- Clamps a gold target to the cathode of a sputter head; the user removes it by hand to change the target.
- Datum: cathode's front face, z positive behind it.
- Target: ring 75 mm outside, 50 mm inside, 0.5 mm thick, lying on the front face.
- Cathode: aluminium, M78 × 1 male thread from z 3 to 8, 75 mm across in front of it.
- Earthed shield around: 87 mm bore, with a lip at z −4 that opens to 68 mm.
- Ring is live at 3 kV. Its gaps to the shield must stay between 1.5 and 3 mm, so that neither a spark nor a glow forms.
- Vacuum, argon, up to 130 °C; nothing may trap air.
- Yearly quantity 100.

A screwed ring presses evenly on the target's rim and needs no tool. I turn it from stainless hollow bar, which wastes little metal. Stainless on the cathode's aluminium thread is also less likely to seize than aluminium on aluminium.

The shield's gaps set the outside. At 82 mm across, the ring leaves 2.5 mm around it; a 1.5 mm lip in front of the target leaves 2 mm below. The lip's bore is 71 mm, so it holds 2 mm of the target's rim. It also stays hidden behind the shield's 68 mm opening and is not sputtered.

Inside, a 75.4 mm recess centres the target. A 78.2 mm relief behind it lets the thread run out, so the ring bottoms on the target and not on the thread. Closed, the relief would trap about 0.8 cm³ of air between the clamped target and five turns of thread, which would seep out slowly during pumping. A 1.5 mm vent hole, drilled through the ring's side at z 2 into the relief, lets it out at once, and is too narrow for a glow to form in it. The outside is knurled for gloved fingers.

CAD program (FreeCAD, mm):

```python
"""Target ring."""

import FreeCAD as App
import Part
from FreeCAD import Vector

TARGET = (75, 50, 0.5)
CATHODE_M = 78
CATHODE_THREAD = (3, 8)
RING_D, RING_LIP, RING_LIP_T, RING_RELIEF = 82, 71, 1.5, 1
AIR_HOLE = (1.5, 2)  # diameter, z


def rod(d, z0, z1):
    return Part.makeCylinder(d / 2, z1 - z0, Vector(0, 0, z0))


def rims(piece, d, *heights):
    """The circular edges of that diameter at those heights."""
    return [e for e in piece.Edges if isinstance(e.Curve, Part.Circle)
            and abs(2 * e.Curve.Radius - d) < 1e-3
            and any(abs(e.Curve.Center.z - z) < 1e-3 for z in heights)]


bore = CATHODE_M
bottom = -TARGET[2] - RING_LIP_T

clamp = rod(RING_D, bottom, CATHODE_THREAD[1])
clamp = clamp.makeChamfer(0.8, rims(clamp, RING_D, bottom))
clamp = clamp.cut(rod(RING_LIP, bottom, CATHODE_THREAD[1]))
clamp = clamp.cut(rod(TARGET[0] + 0.4, -TARGET[2], RING_RELIEF))
clamp = clamp.cut(rod(CATHODE_M + 0.2, RING_RELIEF, CATHODE_THREAD[0]))
clamp = clamp.cut(rod(bore, *CATHODE_THREAD))
# Vents the relief through the ring's side
clamp = clamp.cut(Part.makeCylinder(AIR_HOLE[0] / 2, RING_D, Vector(0, 0, AIR_HOLE[1]), Vector(0, 1, 0)))

result = clamp
Part.show(result)
```
